Inside the server end of a power cable, each of three pins needs a contact that grips it; 3,000,000 are needed a year. Distances are from the connector's front face, heights from the pin's axis.

- Pin: 2 mm thick, 4 mm high, reaching 12 mm in, or 15 mm for earth.
- Chamber: 4.4 mm wide at its front, at 2.6 mm, and 4.6 mm at 14 mm. Its floor lies 2.4 mm below the axis, and drops to 3.5 mm at a step at 13.85 mm.
- Rear stops at 16.65 mm bear on whatever stands 1 to 2.3 mm either side of the axis and higher than 0.8 mm below it.
- Conductor: 24 strands of 0.2 mm, arriving 2.5 mm below the axis. The joint must end before 20.8 mm.
- Carry 10 A at up to 70 °C.
- Hold the pin with 3.5 to 16 N, clean or slightly oily. The plastic round it may not supply the force.

All the force must come from the metal, so I choose phosphor bronze strip, 0.6 mm thick and tinned. A progressive die suits three million a year and makes the spring, the stops and the crimp from one piece.

Two leaves 7 mm long stand about 0.94 mm apart behind a flared mouth. The pin moves each by 0.53 mm. I estimate 21 N/mm, hence 11 N a leaf, to be tested. Two leaves then hold 8.8 N at a friction of 0.4 and 5.9 N at 0.27. On oily pins, at 0.17, they hold 3.7 N, just over the 3.5 N needed. Leaves 1.25 mm apart would press with only 8 N and hold 2.7 N oily, which falls short. The test must also show that they spring back from this longer stroke.

The mouth is 2.06 mm wide, to take the 2 mm pin. Its flare is short and steep, at 40°, so that the spread leaves clear the chamber's walls, by about 0.1 mm with the pin centred.

The leaves grow from a folded channel 4.2 mm wide, from 14 to 16.5 mm. Its floor meets the chamber's step when the pin is pulled out; its side walls meet the rear stops when one is pushed in. Each has 0.15 mm of play. The earth pin's tip passes above the floor.

A lower neck leads to two wings that curl into the strands, in a crimp 3 mm wide and 2.05 mm high that ends at 20.3 mm.

The part in CadQuery (millimetres):

```python
"""Socket contact."""

from math import copysign, cos, pi, radians, sin, tan
import cadquery as cq

STRIP_T, BEND_R, FLOOR_W, FLOOR_Z = 0.6, 1.2, 0.6, -3.5
LEAF_Z0, LEAF_Z1, LEAF_L, LEAF_ANGLE = -1.6, 2, 7, 9.2  # a gap of 0.94, which the 2 mm pin spreads against 11 N a leaf
FLARE_L, FLARE_ANGLE, ROOT_L, ROOT_R = 0.9, 40, 0.9, 0.7  # a mouth of 2.06, which takes the pin
CHANNEL_X, CHANNEL_L, NECK_L, NECK_W, WING_L, WING_W = 14, 2.5, 1.2, 6.4, 2.6, 7.3  # neck and wings as flat widths
CRIMP_R, CRIMP_RISE, SEAM = 0.9, 0.1, 0.02  # a B crimp, 3 wide and 2.05 high; radii are to the middle of the strip
FOLD_R, CURL_R = BEND_R + STRIP_T / 2, (FLOOR_W / 2 + CRIMP_R - (STRIP_T + SEAM) / 2) / 2
FOLDED, DRAWN_IN = [(FLOOR_W / 2, FOLD_R, 90)], [(FLOOR_W / 2, CRIMP_R, 90 * FOLD_R / CRIMP_R)]
CURLED = [(FLOOR_W / 2, CRIMP_R, 90), (CRIMP_RISE, CURL_R, 180)]
WALL_Y, WALL_Z = FLOOR_W / 2 + FOLD_R, FLOOR_Z + STRIP_T + BEND_R
CHANNEL_W = FLOOR_W + pi * FOLD_R + 2 * (LEAF_Z1 - WALL_Z)
NECK_X = CHANNEL_X + CHANNEL_L
WING_X = NECK_X + NECK_L
CHAMBER_W = 4.4


def strip_sides(at, heading, bends, leg):
    """Right and left side of a bent strip, as points (u, v, whether it is the middle of an arc)."""
    (u, v), way = at, radians(heading)
    middle = [(u, v, way, False)]
    for straight, radius, angle in bends:
        u, v = u + straight * cos(way), v + straight * sin(way)
        middle.append((u, v, way, False))
        r, turn = copysign(radius, angle), radians(angle)
        centre_u, centre_v = u - r * sin(way), v + r * cos(way)
        for a, bent in ((way + turn / 2, True), (way + turn, False)):
            u, v = centre_u + r * sin(a), centre_v - r * cos(a)
            middle.append((u, v, a, bent))
        way += turn
    middle.append((u + leg * cos(way), v + leg * sin(way), way, False))
    return [
        [(u - side * sin(a), v + side * cos(a), bent) for u, v, a, bent in middle]
        for side in (-STRIP_T / 2, STRIP_T / 2)
    ]


def draw(plane, outline):
    """Closed wire of lines and arcs through the points of an outline."""
    wire, through = plane.moveTo(*outline[0][:2]), None
    for u, v, bent in outline[1:]:
        if bent:
            through = (u, v)
        elif through:
            wire, through = wire.threePointArc(through, (u, v)), None
        else:
            wire = wire.lineTo(u, v)
    return wire.close()


def trough(x, width, bends):
    """Section of a strip of that flat width. From the middle of its floor to each edge run the bends: a straight, a radius and an angle."""
    leg = width / 2 - sum(straight + radius * radians(angle) for straight, radius, angle in bends)
    outer, inner = strip_sides((0, FLOOR_Z + STRIP_T / 2), 0, bends, leg)
    half = outer[1:] + inner[:0:-1]
    other_half = [(-y, z, bent) for y, z, bent in reversed(half)]
    return draw(cq.Workplane("YZ", origin=(x, 0, 0)), half + other_half)


contact = trough(NECK_X, CHANNEL_W, FOLDED).extrude(-CHANNEL_L - ROOT_R)
window = (
    cq.Workplane("XY")
    .box(LEAF_L, 2 * CHAMBER_W, LEAF_L)
    .edges("|Y")
    .fillet(ROOT_R)
    .translate((CHANNEL_X - LEAF_L / 2, 0, LEAF_Z0 - LEAF_L / 2))
)
contact = contact.cut(window)

# Two leaves with a flared mouth grip the pin
root_setback = FOLD_R * tan(radians(LEAF_ANGLE / 2))
throat_setback = FOLD_R * tan(radians((LEAF_ANGLE + FLARE_ANGLE) / 2))
right, left = strip_sides(
    (CHANNEL_X - ROOT_R, WALL_Y),
    180,
    [
        (ROOT_L - ROOT_R - root_setback, FOLD_R, LEAF_ANGLE),
        (LEAF_L - root_setback - throat_setback, FOLD_R, -LEAF_ANGLE - FLARE_ANGLE),
    ],
    FLARE_L - throat_setback,
)
leaf = draw(cq.Workplane("XY", origin=(0, 0, LEAF_Z0)), right + left[::-1]).extrude(LEAF_Z1 - LEAF_Z0)
contact = contact.union(leaf).union(leaf.mirror("XZ"))

# The wings curl into the conductor, and draw the neck in with them
neck = cq.Solid.makeLoft([trough(NECK_X, NECK_W, FOLDED).val(), trough(WING_X, NECK_W, DRAWN_IN).val()])
wings = trough(WING_X, WING_W, CURLED).extrude(WING_L)

result = contact.union(cq.Workplane(obj=neck)).union(wings)
```
